Two of the four rotors on a 99 g indoor quadcopter turn anticlockwise, seen from above. This is their propeller. Heights in mm are from the motor's top face.

- The shaft is 1.0 in diameter and stands 5.0 out. Round it is a boss, 3 in diameter and 0.4 high, that must not be touched.
- The motor runs at 46,000 rpm unloaded on 3.7 V and gives 1.75 mN m at 29,500 rpm. Its winding has little heat to spare.
- Each rotor lifts 25 g in hover and 30 g with payload, and needs a reserve for steering.
- Guard spokes lie below, with their top at -1.1 out to radius 30.5, then climbing to 2.6 at radius 42.4. The guard's band has an inner radius of 42.2.
- Blades hit walls and fingers.
- A technician must be able to pull it off and fit a new one without glue or screws.
- Yearly need: 6,000.

Lift has to come at a torque that the small motor can hold, so the diameter stays at 68 mm although the guard would admit more. For equal lift, torque grows with diameter, and with it the winding's heat.

Two blades twist from about 23 degrees at 6.5 mm radius to 8 degrees at 26 mm, since the outer blade moves faster. I estimate 42 g of lift at 26,500 rpm, still to be tested. The section is an aerofoil, measured along the shaft 1.1 mm thick at the root, which is about 1.0 mm square to the tilted blade, and 0.6 mm towards the tip, with 0.3 mm edges that the melt can fill.

PA6 bends in a knock where a stiffer plastic would snap. The bore is moulded at 0.97 mm and grips the shaft over 2.6 mm. Its flat floor stops on the shaft's end, which leaves 0.3 mm over the motor's boss. A wider relief below guides the shaft in. The injection mould is gated on the hub, so both blades fill alike.

CAD program (CadQuery, mm):

```python
"""Propeller CCW. z = 0 is the hub's underside, 0.7 above the motor's top face; MOTOR_TOP and HUB_Z are heights in the whole aircraft."""

import cadquery as cq

SIDES = (-1, 1)
MOTOR_TOP = 35.3
SHAFT_OUT = 5
PROP_D = 68
HUB_D, HUB_Z, HUB_H, HUB_DOME, HUB_TIP, HUB_DIMPLE = 4.4, 36, 7, 3, 2, (1, 1.2)
HUB_BORE, HUB_GRIP, HUB_RELIEF = 0.97, 2.6, 1.1  # as moulded; the PA6 is conditioned before it is fitted, and then goes on and off with 30 N
HUB_DEPTH = MOTOR_TOP + SHAFT_OUT - HUB_Z  # the shaft's end stops on the bore's flat floor, so that the hub stays clear of the motor
CAMBER = 0.04
BLADE_EDGE = 0.3  # a land that the melt can fill
AEROFOIL = [(0, 0), (0.08, 0.7), (0.3, 1), (0.7, 0.7), (1, 0)]  # share of the chord from the leading edge, and of the swell from land to full thickness
BLADE = [
    (1.2, (1.1, 2.8), (-1.1, 1.2), 1.1),
    (3.5, (2.1, 2.9), (-2.0, 0.8), 1.1),
    (6.5, (3.2, 3.2), (-3.2, 0.5), 1.1),
    (10.5, (3.9, 3.4), (-3.8, 0.8), 1.0),
    (15, (3.9, 3.2), (-3.6, 1.2), 0.8),
    (20.5, (3.4, 2.9), (-2.9, 1.7), 0.7),
    (26, (2.8, 2.6), (-2.3, 1.9), 0.6),
    (30.5, (2.1, 2.3), (-1.8, 1.9), 0.6),
    (32.7, (1.2, 2.2), (-1.6, 1.9), 0.6),
    (PROP_D / 2, (-0.2, 2.0), (-1.4, 1.9), 0.6),
]


def blade_middle(lead, trail, share=0.5):
    """A point of a section's camber line, at a share of the chord from the leading edge."""
    rise = 4 * share * (1 - share) * CAMBER * (lead[0] - trail[0])
    return cq.Vector(lead) * (1 - share) + cq.Vector(trail) * share + cq.Vector(0, rise)


def blade_section(r, lead, trail, thick):
    camber = [(blade_middle(lead, trail, share), BLADE_EDGE + swell * (thick - BLADE_EDGE)) for share, swell in AEROFOIL]
    under, over = ([(p.x, p.y + way * t / 2) for p, t in camber] for way in SIDES)
    return (
        cq.Workplane("YZ", origin=(r, 0, 0))
        .spline(under)
        .lineTo(*over[-1])
        .spline(over[-2::-1], includeCurrent=True)
        .close()
        .val()
    )


def make_propeller_ccw():
    blade = cq.Workplane(obj=cq.Solid.makeLoft([blade_section(*section) for section in BLADE]))
    r = HUB_D / 2
    hub = (
        cq.Workplane("XZ")
        .moveTo(HUB_TIP / 2, HUB_H)
        .lineTo(0, HUB_H)
        .lineTo(0, 0)
        .lineTo(r, 0)
        .lineTo(r, HUB_H - HUB_DOME)
        .tangentArcPoint((HUB_TIP / 2, HUB_H), relative=False)
        .close()
        .revolve(360, (0, 0), (0, 1))
    )
    bore = (
        cq.Workplane("XZ")
        .polyline([
            (0, 0),
            (HUB_RELIEF / 2 + 0.1, 0),
            (HUB_RELIEF / 2, HUB_DEPTH - HUB_GRIP - 0.2),
            (HUB_BORE / 2, HUB_DEPTH - HUB_GRIP),
            (HUB_BORE / 2, HUB_DEPTH),
            (0, HUB_DEPTH),
        ])
        .close()
        .revolve(360, (0, 0), (0, 1))
    )
    lead_in = (
        cq.Workplane("XZ")
        .polyline([(0, 0), (HUB_RELIEF / 2 + 0.35, 0), (HUB_RELIEF / 2, 0.35), (0, 0.35)])
        .close()
        .revolve(360, (0, 0), (0, 1))
    )
    return (
        hub.union(blade)
        .union(blade.rotate((0, 0, 0), (0, 0, 1), 180))
        .cut(bore)
        .cut(lead_in)
        .faces(">Z")
        .workplane(origin=(0, 0, HUB_H))
        .hole(*HUB_DIMPLE)
    )


result = make_propeller_ccw()
```
